The shin of an above-knee prosthesis joins knee to foot and houses damper and electronics in rain, within 85 mm width and 125 mm depth; 4,000 are needed yearly. From the knee axis, it holds a 25 mm axle outside a 46 mm gap, in which the thigh bends back 130 degrees; two 12.5 mm damper pivots 195 below, 35 apart inside; a 34 mm tube, centred 5 ahead, entering 55 from 273 below; two tray screws 28 apart, 29.5 ahead, 42 below; an 8 mm charging socket 44 behind, 183 below, with its flap's 3 mm peg 15 higher; two axle caps, seated 33 either side of the middle; a battery cell's plug, passing a 5.5 mm hole in the left cheek 22 ahead; two cable plugs on the inner walls, 30.8 either side, 2 behind, 108 below; a cover's seam 19 above; a straight-knee stop pad, 23 to 29 ahead, seated 16 below; and two full-bend pads, 25 apart, on a plane 28 out, 50 degrees below forward, centred 12.8 rearward along it. Braking loads the pivots with 9 kN, kneeling the bend pads with 11.8 kN, and toe load the tube with 181 N m.

A tapering shell is stiff for its weight, but no metal core could be drawn from its bulging inside. I cast it in A356 round a soluble core, with walls of 2 mm, have it treated to T6, and machine the seats.

Metal is added mainly where load enters. The cheeks are 10 mm thick at the axle. Ribs run down to the pivot bosses, where ground screw shanks bear in reamed bores. Behind the electronics an 8 mm cross web, shaped as a channel, carries the 11.8 kN of kneeling to both sides.

The lower end grips the tube over 42 mm. A T-shaped slit in the left side, 5 mm wide, lets two M5 screws close it, and two ledges inside stop the tube at its depth.

The slit's end is the weak spot. With the slit at the back, I estimate 154 MPa there at 150 N m, so 181 N m would give 186 MPa against a yield of 185. Toe load also returns at every step, and cast A356 then lasts only to about 100 MPa, so the slit would crack. Slit and screws therefore sit at the side, with the wall there built out 5 mm for the screws. The slit's ends lie at most 18 mm from the neutral line of bending instead of 31, and the back wall, left whole, makes the section 1.75 times as stiff. 186 x 18/31 / 1.75 leaves 62 MPa, or about 70, since a slit on one side tilts the neutral line. It needs a static test and a fatigue test before release.

The part in CadQuery (millimetres):

```python
"""Knee frame. x forward, y to the wearer's left, z up; the origin lies on the tube's axis, 5 ahead of the knee axis and level with it."""

import math
import cadquery as cq


def sin(degrees):
    return math.sin(math.radians(degrees))


def cos(degrees):
    return math.cos(math.radians(degrees))


def tan(degrees):
    return math.tan(math.radians(degrees))


KNEE_RANGE = 130
AXIS_X = -5  # the knee axis lies behind the load line, so that standing holds it straight
LEAD_IN = 0.4
SHIN = [
    (-273, -21, 0, 21, 20.5, 2, 2),
    (-262, -27, 0, 23.5, 23.5, 2.3, 2),
    (-250, -29, 0, 25, 24.5, 2.4, 2),
    (-230, -32, -1, 28, 26, 2.3, 2),
    (-211, -37, -3, 31, 27.5, 2.3, 2),
    (-193, -44, -5, 33, 29.5, 2.4, 2),
    (-175, -49, -8, 35, 31.5, 2.5, 2),
    (-140, -56, -13, 39, 34, 2.7, 2),
    (-116, -59, -16, 41, 35, 2.9, 2),
    (-99, -56, -15, 42, 35.5, 3, 2),
    (-78, -46, -11, 43, 35.5, 3, 2),
    (-55, -29, -3, 44, 35, 3, 2),
    (-35, -17, 2, 49, 35, 3, 1.9),
    (-18, -21, -4, 52, 35, 3.3, 2),
    (0, -27, -9, 53, 35, 3.8, 2),
    (12, -25.5, -7, 52, 34.5, 3.8, 2),
    (19, -20.5, -3, 50.5, 33.4, 3.6, 2),
    (24, -14, 0, 48, 32, 3.4, 2),
]
CREASE = [(-273, 0), (-200, 0), (-165, 1.1), (-120, 1.6), (-80, 1.5), (-55, 0.9), (-30, 0), (28, 0)]  # height, and the ridge along the calf's widest line
SHIN_WALL = 2
SEAM_Z = SHIN[-2][0]  # the top cover's lower edge
OPENING = [(25.6, -42), (28, -62), (28.7, -90), (25.5, -115), (14.5, -133), (0, -138)]  # half width and height of the opening behind
OPENING_FLARE = [(10, 1), (-28, 1), (-70, 1.25)]  # x, and how much wider it is there
CAP_R = 15
CAP_TIP = 26.5
CAP_TIP_R = 3.5
CAP_SEAT = 33
PIVOT_X, PIVOT_Z = AXIS_X, -195
BEARING_BORE = 25
CHEEK = 23
CHEEK_R = 18
AXLE_SCREW_Y = 27.5
AXLE_SCREW_RISE = 45
AXLE_D = BEARING_BORE - 0.01
CHEEK_STRAP = [(32, 15), (27, 8), (27, -25), (33.5, -72)]  # the side walls thicken toward the cheeks: inner face, height
PIVOT_RIB_W, PIVOT_RIB_TOP = 13, -135
BARREL_R = 21
HEAD_STRETCH = 4
HEAD_BACK = BARREL_R + HEAD_STRETCH
NOSE_UNDER = -13
LANDING_T, LANDING_BACK, LAND_HALF, LAND_H = 3, 18, 13, 0.6
STOP_W, STOP_T, STOP_Y, STOP_FROM, STOP_TO = 10, 3, 12.5, 8.5, 17  # the head's flat back lands on two pads, between these heights on it
WEB_BACK, WEB_FRONT, WEB_TOP, WEB_EDGE, WEB_BOTTOM, WEB_T, CORBEL_END = 10.5, 24.5, NOSE_UNDER - LANDING_T, -21, -51, 8, -46
WEB_FLANGE = 6  # the web is a channel, which carries the flexion stops' thrust across to both cheeks
WEB = [(WEB_BACK, WEB_BOTTOM), (WEB_BACK, WEB_EDGE), (LANDING_BACK - 1, WEB_TOP - LAND_H), (WEB_FRONT, WEB_TOP - LAND_H), (WEB_FRONT, WEB_TOP - WEB_FLANGE),
       (WEB_BACK + WEB_T, -31), (WEB_BACK + WEB_T, WEB_BOTTOM + WEB_FLANGE + 2), (WEB_FRONT, WEB_BOTTOM + WEB_FLANGE), (WEB_FRONT, WEB_BOTTOM)]
CAP_KINK = 13.5
CAP_SLOPE = 17
LEAD_HOLE_X = 22
LEAD_HOLE_D = 5.5
RAIL_IN = 10.5
RAIL_OUT = 17.5
RAIL_Y = (RAIL_IN + RAIL_OUT) / 2
TRAY_SCREW_Z = -42
TRAY_SCREW_HOLE = 3.2
TRAY_SCREW_SEAT = 6.5
PLUG_SEAT, PLUG_SEAT_X, PLUG_SEAT_Y, PLUG_SEAT_Z = (12, 22), -7, 30.8, -108
JACK_X = -49
JACK_Z = -183
JACK_WELL = 14
KEEPER_AT = 15
KEEPER_D = 3
TUBE_D = 34
TUBE_BORE = 29
TUBE_L = 55
SHIN_END, CLAMP_TOP = SHIN[0][0], -231
CLAMP_Y, CLAMP_SCREWS, CLAMP_SEAT, CLAMP_SEAT_D, CLAMP_RUN_OUT, CLAMP_THREAD = 21.3, (-255.5, -243.8), 7.5, 10.5, 6.35, 12.8
CLAMP_WALL_AT, CLAMP_WALL_R, CLAMP_WALL_Z, CLAMP_WALL_RUN = (-1, 8), 21.5, (-272, -218), 10  # the left wall stands out 5 mm for the clamp's screws
TUBE_STOP_Z, TUBE_STOP_T = SHIN_END + TUBE_L + 0.4, 3.5
SLIT_W, SLIT_END, SLIT_ARM = 5, -235, 11
TRUNNION_Y = 17
PIVOT_SEAT = 30.5
PIVOT_HEAD = 16
PIVOT_THREAD = 14
PIVOT_TAPPED = 5.8
PIVOT_CORE_L = 7.3
PIVOT_SHANK = 12.5
UP = True, True, False


def blend(rows, at):
    """The row at a station between the given ones, on curves that never overshoot them."""
    rates = [[(v - u) / (b[0] - a[0]) for u, v in zip(a, b)] for a, b in zip(rows, rows[1:])]
    k = min(max(sum(row[0] <= at for row in rows) - 1, 0), len(rows) - 2)
    start, end = ([2 * p * q / (p + q) if p * q > 0 else 0 for p, q in zip(rates[max(i - 1, 0)], rates[min(i, len(rates) - 1)])] for i in (k, k + 1))
    h = rows[k + 1][0] - rows[k][0]
    t = (at - rows[k][0]) / h
    return [(1 + 2 * t) * (1 - t) ** 2 * a + t * (1 - t) ** 2 * h * p + t * t * (3 - 2 * t) * b + t * t * (t - 1) * h * q
            for a, b, p, q in zip(rows[k], rows[k + 1], start, end)][1:]


def even(rows, count):
    """So many rows at even steps along the surface: a loft through uneven sections bulges."""
    run = [0]
    for a, b in zip(rows, rows[1:]):
        run.append(run[-1] + math.hypot(b[0] - a[0], max(abs(v - u) for u, v in zip(a[1:], b[1:]))))
    return [blend([(s, *row) for s, row in zip(run, rows)], run[-1] * i / (count - 1)) for i in range(count)]


def loop(points):
    """A closed, smooth line through the points."""
    return cq.Wire.assembleEdges([cq.Edge.makeSpline([cq.Vector(*p) for p in points], periodic=True, parameters=list(range(len(points) + 1)))])


def hull(rings):
    """A smooth solid through rings of points."""
    return cq.Workplane(obj=cq.Solid.makeLoft([loop(ring) for ring in rings]))


def oval(low, mid, high, half, n_low, n_high, count=5):
    """Points (along, across) round a section that is widest at mid. n: 2 an ellipse, 4 nearly square."""
    quarters = []
    for reach, n in ((low - mid, n_low), (high - mid, n_high)):
        fine = [(mid + reach * abs(cos(a)) ** (2 / n), half * sin(a) ** (2 / n)) for a in range(91)]
        run = [0]
        for a, b in zip(fine, fine[1:]):
            run.append(run[-1] + math.dist(a, b))
        quarters.append([blend([(s, *p) for s, p in zip(run, fine)], run[-1] * k / count) for k in range(count + 1)])
    side = quarters[0] + quarters[1][-2::-1]
    return side + [(u, -v) for u, v in side[-2:0:-1]]


def boss(plane, d, start, end):
    """A round feature along the plane's normal."""
    return cq.Workplane(plane).workplane(offset=start).circle(d / 2).extrude(end - start)


def drilled(plane, d, depth, point=118):
    """A blind hole down from the plane, with the drill's point."""
    tip = cq.Solid.makeCone(d / 2, 0, d / 2 / tan(point / 2), plane.origin - plane.zDir * depth, plane.zDir * -1)
    return boss(plane, d, -depth, 0).union(tip)


def mouth(plane, d, size=LEAD_IN):
    """The lead-in of a hole that opens at the plane."""
    return cq.Solid.makeCone(d / 2 + size, d / 2, size, plane.origin, plane.zDir * -1)


def side_face(side, y, x=0.0, z=0.0):
    """The plane at that distance to one side, looking outward."""
    return cq.Plane((x, side * y, z), (1, 0, 0), (0, side, 0))


def back_face(x, y=0.0, z=0.0):
    """The plane that looks backward."""
    return cq.Plane((x, y, z), (0, 1, 0), (-1, 0, 0))


def shin_ring(z, back, mid, *section):
    """A section of the knee frame; on both sides it stands out to the crease."""
    return [(x, y + math.copysign(blend(CREASE, z)[0], y) * (abs(x - mid) < 1), z) for x, y in oval(back, mid, *section)]


def shin(wall=0.0):
    """The knee frame's outer body, or the room inside a wall."""
    rows = SHIN
    if wall > 0:
        rows = [(CLAMP_TOP, *blend(SHIN, CLAMP_TOP)), *(row for row in SHIN if row[0] > CLAMP_TOP + 5)]
        slopes = [(b[1] - a[1]) / (b[0] - a[0]) for a, b in zip(rows[:1] + rows, rows[1:] + rows[-1:])]
        rows = [(z, back + wall * min(math.hypot(1, s), 1.3), mid, front - wall, half - wall, *n) for (z, back, mid, front, half, *n), s in zip(rows, slopes)]
    return hull([shin_ring(*row) for row in even(rows, 56)])


def rear_opening():
    """The room for knee head and socket between the cheeks."""
    sections = []
    for x, flare in OPENING_FLARE:
        side = [(flare * y, z) for y, z in OPENING]
        sections.append(
            cq.Workplane("YZ", origin=(x, 0, 0))
            .spline([*side, *[(-y, z) for y, z in side[-2::-1]]], tangents=[(0, -1), (0, 1)])
            .lineTo(-side[0][0], 40)
            .lineTo(side[0][0], 40)
            .close()
            .val()
        )
    return cq.Solid.makeLoft(sections, True)


def cap_outline(grow=0.0):
    lean = math.degrees(math.asin((CAP_R - CAP_TIP_R) / CAP_TIP))
    heel, tip = ((x + (r + grow) * sin(lean), (r + grow) * cos(lean)) for x, r in ((0, CAP_R), (CAP_TIP, CAP_TIP_R)))
    return (
        cq.Workplane()
        .moveTo(*heel)
        .threePointArc((-CAP_R - grow, 0), (heel[0], -heel[1]))
        .lineTo(tip[0], -tip[1])
        .threePointArc((CAP_TIP + CAP_TIP_R + grow, 0), tip)
        .close()
    )


def cap_blank(plane, low, high, grow=0.0):
    """The cap's outline between two heights over its seat; forward of the kink both fall with the frame."""
    drop = 30 * tan(CAP_SLOPE)
    blank = (
        cq.Workplane("XZ")
        .polyline([(-30, low), (CAP_KINK, low), (CAP_KINK + 30, low - drop), (CAP_KINK + 30, high - drop), (CAP_KINK, high), (-30, high)])
        .close()
        .extrude(30, both=True)
        .intersect(cap_outline(grow).extrude(30, both=True))
    )
    return blank.val().moved(cq.Location(plane))


SIDES = 1, -1
AXLE_SCREWS = [cq.Plane(cq.Location((AXIS_X, 0, 0), (0, 1, 0), AXLE_SCREW_RISE) * cq.Location(back_face(-AXLE_D / 2, side * AXLE_SCREW_Y)))
               for side in SIDES]  # at their tips
STOP_SEAT = cq.Location((AXIS_X, 0, 0), (0, 1, 0), -KNEE_RANGE) * cq.Location((-HEAD_BACK - STOP_T, 0, 0))  # its z runs up the head's back at full bend


def corbel_outline():
    """From the side, what carries a flexion stop on the web."""
    root, tip = ((STOP_SEAT * cq.Location((0, 0, height))).toTuple()[0] for height in (STOP_FROM / 2, STOP_TO))
    return [(WEB_BACK + 1, root[2]), (root[0], root[2]), (tip[0], tip[2]), (tip[0], tip[2] - 2), (WEB_BACK + 1, CORBEL_END)]


def frame_room():
    """The frame's inside, round its cheeks, ribbed pivot bosses and cross web."""
    room = shin(SHIN_WALL).union(rear_opening())
    for side in SIDES:
        pivot = side_face(side, TRUNNION_Y + 0.5, PIVOT_X, PIVOT_Z)
        tube_stop = side_face(side, TUBE_BORE / 2 - 0.5, PIVOT_X, TUBE_STOP_Z + TUBE_STOP_T / 2)  # the tube's depth stop
        plug_seat = side_face(side, PLUG_SEAT_Y, PLUG_SEAT_X, PLUG_SEAT_Z)
        room = (
            room.cut(boss(side_face(side, CHEEK, AXIS_X), 2 * CHEEK_R, 0, 15))
            .cut(cap_blank(side_face(side, CAP_SEAT, AXIS_X), -2.2, 5, 0.8))
            .cut(cq.Solid.makeCone(10, 12.5, 13, pivot.origin, pivot.zDir))
            .cut(cq.Workplane(tube_stop).box(PIVOT_RIB_W, TUBE_STOP_T, 6, centered=UP))
            .cut(cq.Workplane(plug_seat).box(*PLUG_SEAT, 6, centered=UP))
        )
        rib = [(TRUNNION_Y + 0.5, CLAMP_TOP - 1), (TRUNNION_Y + 0.5, PIVOT_Z + 10), (CAP_SEAT, PIVOT_RIB_TOP)]
        for face, front, wide in ((CHEEK_STRAP, WEB_FRONT, 70), (rib, PIVOT_X + PIVOT_RIB_W / 2, PIVOT_RIB_W)):
            outline = [(side * y, z) for y, z in (*face, (45, face[-1][1]), (45, face[0][1]))]
            room = room.cut(cq.Workplane("YZ", origin=(front, 0, 0)).polyline(outline).close().extrude(-wide))
        corbel = cq.Workplane("XZ", origin=(0, side * (STOP_Y - STOP_W / 2), 0)).polyline(corbel_outline()).close().extrude(-side * 30)
        room = room.cut(corbel).cut(boss(back_face(WEB_FRONT, side * RAIL_Y, TRAY_SCREW_Z), RAIL_OUT - RAIL_IN, 0, WEB_FRONT - WEB_BACK))
    land = (  # the extension stop's land
        cq.Workplane(origin=((WEB_FRONT + LANDING_BACK - 1) / 2, 0, WEB_TOP - LAND_H))
        .box(WEB_FRONT - LANDING_BACK + 1, 2 * LAND_HALF, LAND_H, centered=UP)
    )
    return (
        room.cut(cq.Workplane("XZ").polyline(WEB).close().extrude(40, both=True))
        .cut(land)
        .cut(boss(back_face(JACK_X, 0, JACK_Z), JACK_WELL + 4, -7, 8))
    )


def frame_outside():
    outside = (
        shin()
        .cut(cq.Workplane(origin=(0, 0, SEAM_Z)).box(200, 200, 50, centered=UP))
        .union(clamp_wall())
        .union(boss(back_face(JACK_X, 0, JACK_Z), JACK_WELL + 1, -6, 0))
    )
    for side in SIDES:
        outside = outside.union(boss(side_face(side, PIVOT_SEAT, PIVOT_X, PIVOT_Z), PIVOT_HEAD + 0.5, -4, 0))
    for side in SIDES:
        outside = outside.cut(cap_blank(side_face(side, CAP_SEAT, AXIS_X), 0, 8, 0.25))
    return outside


def clamp_wall():
    """A round body that builds out the left wall, and slopes back into it at both ends."""
    axis = cq.Plane((*CLAMP_WALL_AT, 0), (1, 0, 0), (0, 0, 1))
    return boss(axis, 2 * CLAMP_WALL_R, *CLAMP_WALL_Z).edges("%CIRCLE").chamfer(CLAMP_WALL_RUN)


def clamp_slit():
    """The T-shaped slit on the tube's left."""
    stem = SLIT_END - SHIN_END + 6
    arms = cq.Workplane("XZ", origin=(0, 0, SLIT_END)).slot2D(2 * SLIT_ARM + SLIT_W, SLIT_W).extrude(-40)
    return arms.union(cq.Workplane("XZ", origin=(0, 0, SLIT_END - stem / 2)).rect(SLIT_W, stem).extrude(-40))


frame = frame_outside().cut(frame_room())
for side in SIDES:
    seat = side_face(side, CAP_SEAT, AXIS_X)
    frame = frame.cut(boss(seat, BEARING_BORE, -12, 0)).cut(mouth(seat, BEARING_BORE))
frame = frame.cut(boss(side_face(1, CAP_SEAT, AXIS_X + LEAD_HOLE_X), LEAD_HOLE_D, -14, 0))  # the cell's plug passes here
for side in SIDES:
    pivot = side_face(side, PIVOT_SEAT, PIVOT_X, PIVOT_Z)
    frame = (
        frame.cut(boss(pivot, PIVOT_SHANK, TRUNNION_Y - PIVOT_SEAT, 0))
        .cut(boss(pivot, PIVOT_THREAD - 1, -PIVOT_CORE_L, 0))
        .cut(boss(pivot, PIVOT_THREAD, -PIVOT_TAPPED, 0))
    )
for screw in AXLE_SCREWS:
    frame = frame.cut(boss(screw, 4, -2, 14))
for side in SIDES:
    screw = back_face(WEB_BACK, side * RAIL_Y, TRAY_SCREW_Z)
    frame = frame.cut(boss(screw, TRAY_SCREW_HOLE, WEB_BACK - WEB_FRONT, 0)).cut(boss(screw, TRAY_SCREW_SEAT, 0, WEB_BACK))
jack = back_face(JACK_X, 0, JACK_Z)
tube = cq.Plane((0, 0, SHIN_END), (1, 0, 0), (0, 0, -1))
frame = (
    frame.cut(boss(jack, 8, -8, 0))
    .cut(boss(jack, JACK_WELL + 2, 0, 6))
    .cut(boss(back_face(JACK_X, 0, JACK_Z + KEEPER_AT), KEEPER_D, -4, 6))
    .cut(boss(tube, TUBE_D, SHIN_END - CLAMP_TOP - 1, 0))
    .cut(mouth(tube, TUBE_D))
    .cut(clamp_slit())  # at the side, near the neutral line of the toe load's bending
)
for z in CLAMP_SCREWS:
    screw = cq.Plane((0, CLAMP_Y, z), (0, -1, 0), (1, 0, 0))  # their heads look forward
    run_out = (  # takes away the feather edge where the counterbore runs out
        cq.Workplane(screw)
        .workplane(offset=CLAMP_SEAT)
        .center(-CLAMP_SEAT_D / 2, 0)
        .box(CLAMP_SEAT_D, CLAMP_RUN_OUT, 20, centered=UP)
    )
    frame = (
        frame.cut(boss(screw, CLAMP_SEAT_D, CLAMP_SEAT, 30))
        .cut(run_out)
        .cut(boss(screw, 5.5, 0, CLAMP_SEAT))
        .cut(boss(screw, 5, -CLAMP_THREAD, 0))
        .cut(drilled(screw, 4.2, CLAMP_THREAD + 1.3, 140))
    )

result = frame
```
